At each end of a belt feeder's tray a wall must stop loose M5 × 35 screws where the belt turns down over its roller. Measured from the roller's axis and the belt's top face, the tray ends 15 mm outward, a cover's rim lies 40.5 mm up, and the belt turns down on a 31.5 mm radius. The wall spans two aluminium side plates 345 mm apart; side walls, whose tray faces are 325 mm apart, end 14 mm outward. The front plate has 4.5 mm holes 20 mm outward, at 11 and 31 mm up, and the rear one a 4 mm pin there at 21 mm, 6 mm long. The front plate is drawn off forward together with both walls. Make 200 a year, for rooms of 10 to 35 °C, with light knocks from the parts only.

A plain wall 15 mm past the roller's axis would leave over 4 mm between itself and the falling belt, enough for a screw's tip to wedge in. A toe therefore reaches 12 mm back, where the belt has dropped only 0.14 mm, and runs 0.5 mm above the belt's level. Its 60° face is too steep for a part to lie on.

Acetal slides well and doesn't scratch belt or parts. At this volume it is milled from plate, 10 mm thick above the toe.

The wall is 343.5 mm long, which gives it 1.5 mm of play. The plastic's extra growth over aluminium is about 0.45 mm for 15 K. A play of 0.5 mm would leave only 0.05 mm, which a general tolerance of ±0.5 mm would use up, and a long wall would then jam between the plates. With 1.5 mm, the longest wall still has 0.55 mm left in the warmth, for damp and for the plates' own spacing. The shortest one, at 10 °C, leaves a gap of about 3 mm between the toe's rear end and the side wall, too narrow for a screw's 4 mm tip, and still holds 3.7 mm of the pin. The wall is fixed by M4 threads at the front only and slides over the rear pin with a 4.1 mm hole. Both ends have threads and pin hole, so one piece serves either end of the tray.

The part in build123d (millimetres):

```python
"""End wall. The toe covers the gap where the belt turns down, and is too steep for a part to lie on. Screwed to the front plate, the wall slides onto a dowel in the rear one.
x = 0 is the tray's end, 15 mm outward of the roller's axis, and +x points outward; y = 0 is the middle of the wall's length; z = 0 lies 113 mm under the belt's top face."""

import math
from build123d import *

Y = Vector(0, 1, 0)
Z = Vector(0, 0, 1)
DOWN = (Align.CENTER, Align.CENTER, Align.MAX)
PITCH = {3: 0.5, 4: 0.7, 5: 0.8, 6: 1, 8: 1.25, 10: 1.5}
DOWEL = (4, 12)
DOWEL_PLAY = 0.1
DOWEL_SEAT = 7
SHEET = 1.5
FEEDER_W = 430
RIM_W = 54
END_RIM_Z = 155
LIP_Y = FEEDER_W / 2 - RIM_W
BELT_Z = 113
BELT_GAP = 0.5
WALL_T, WALL_SCREW_ZS, TOE, TOE_SLOPE = 10, (124, 144), (12, 0.5), 60
WALL_PLAY = 1.5  # for growth in the warmth and a general tolerance of 0.5 either way on the length
PLATE_Y = LIP_Y + SHEET + WALL_T


def seats(points, out=Z, frame=Location()):
    """Places on a face that looks toward out."""
    return [frame * Plane(Vector(p), z_dir=out).location for p in points]


def drill(points, d, depth, out=Z):
    with Locations(*seats(points, out)):
        Cylinder(d / 2, depth, align=DOWN, mode=Mode.SUBTRACT)


def tap(points, size, depth, out=Z):
    """A blind thread, with the core hole that runs on under it."""
    drill(points, size, depth, out)
    drill(points, size - PITCH[size], depth + 3 * PITCH[size], out)


def block(xs, ys, zs, mode=Mode.ADD):
    with Locations((sum(xs) / 2, sum(ys) / 2, sum(zs) / 2)):
        Box(abs(xs[1] - xs[0]), abs(ys[1] - ys[0]), abs(zs[1] - zs[0]), mode=mode)


def both(v):
    return -v, v


def outline(points, plane=Plane.XZ):
    """A sketch through (u, v) corners; a third figure chamfers that corner or, if negative, rounds it."""
    with BuildSketch() as sketch:
        Polygon(*[p[:2] for p in points], align=None)
        for u, v, size in (p for p in points if len(p) > 2):
            corner = sketch.vertices().sort_by_distance((u, v, 0))[0]
            chamfer(corner, size) if size > 0 else fillet(corner, -size)
    face = sketch.sketch.face()
    return plane * (face if face.normal_at().Z > 0 else -face)


END_WALL_PIN_Z = sum(WALL_SCREW_ZS) / 2
WALL_Z, TOE_Y, END_WALL_Y = BELT_Z + BELT_GAP, PLATE_Y - WALL_T - WALL_PLAY, PLATE_Y - WALL_PLAY / 2
TOE_TOP = WALL_Z + TOE[1] + TOE[0] * math.tan(math.radians(TOE_SLOPE))

with BuildPart() as wall:
    block((0, WALL_T), both(END_WALL_Y), (WALL_Z, END_RIM_Z - SHEET - 0.2))
    extrude(outline([(0, WALL_Z), (0, TOE_TOP), (-TOE[0], WALL_Z + TOE[1]), (-TOE[0], WALL_Z)]), amount=TOE_Y, both=True)
    for side in (1, -1):
        tap([(WALL_T / 2, side * END_WALL_Y, z) for z in WALL_SCREW_ZS], 4, 12, side * Y)
        drill([(WALL_T / 2, side * END_WALL_Y, END_WALL_PIN_Z)], DOWEL[0] + DOWEL_PLAY, DOWEL_SEAT, side * Y)

result = wall.part
```
